To change solvent in a titration cell, the old charge is sucked out from above. This tube reaches from a plug in the cell's neck down to the floor.

What it meets:
- The plug has a 2.9 mm bore in soft plastic, 20.5 mm long, from its lower end up to the waste line's port. The tube must hold there without a clamp and seal against air.
- The cell's flat glass floor is 97 mm below the plug's lower end.
- A stir bar sweeps a circle of 30 mm about the cell's axis. The tube hangs 23 mm from that axis.

Suction is at most 0.2 bar. The liquid is methanol with iodine and sulphur dioxide, and the tube stands in it for months. As little as possible should stay behind. It must be easy to replace. Quantity: 1,000 a year.

FEP stands the reagent for good and is sold as tube, so the part is a length sawn square from stock. That stock must be bought in straight lengths: tube that keeps the curl of a coil of 200 mm radius would carry the hanging end about 23 mm aside, far enough to reach the stir bar.

An outside of 3 mm in the 2.9 mm bore gives a press fit that seals and holds, and the user can still pull it out. The bore is 2 mm, which leaves 0.5 mm of wall, stiff enough to push in.

Length is 105 mm: 9 mm in the plug and 96 mm hanging, so the end stops 1 mm above the floor. The gap round the rim is then π x 2 x 1 = 6.3 mm², twice the bore's 3.1 mm², so it doesn't choke the flow. About 1 mm of liquid stays in the cell, the price of a square end that can't stick to the glass. At 23 mm from the axis the tube clears the bar's circle by 6.5 mm.

Nothing in the bore stops the tube at 9 mm. Pushed in as far as the port, it would end 12.5 mm above the floor and leave that much liquid; 1 mm too far out, it would sit on the glass. Whoever fits a new tube must measure the 96 mm from the plug to the tube's end.

CAD program (FreeCAD, mm):

```python
"""Suction tube."""

import FreeCAD as App
import Part
from FreeCAD import Vector

TUBE_D = 3
SUCTION_L = 105
bore = 2

outer = Part.makeCylinder(TUBE_D / 2, SUCTION_L)
room = Part.makeCylinder(bore / 2, SUCTION_L)

result = outer.cut(room)
Part.show(result)
```
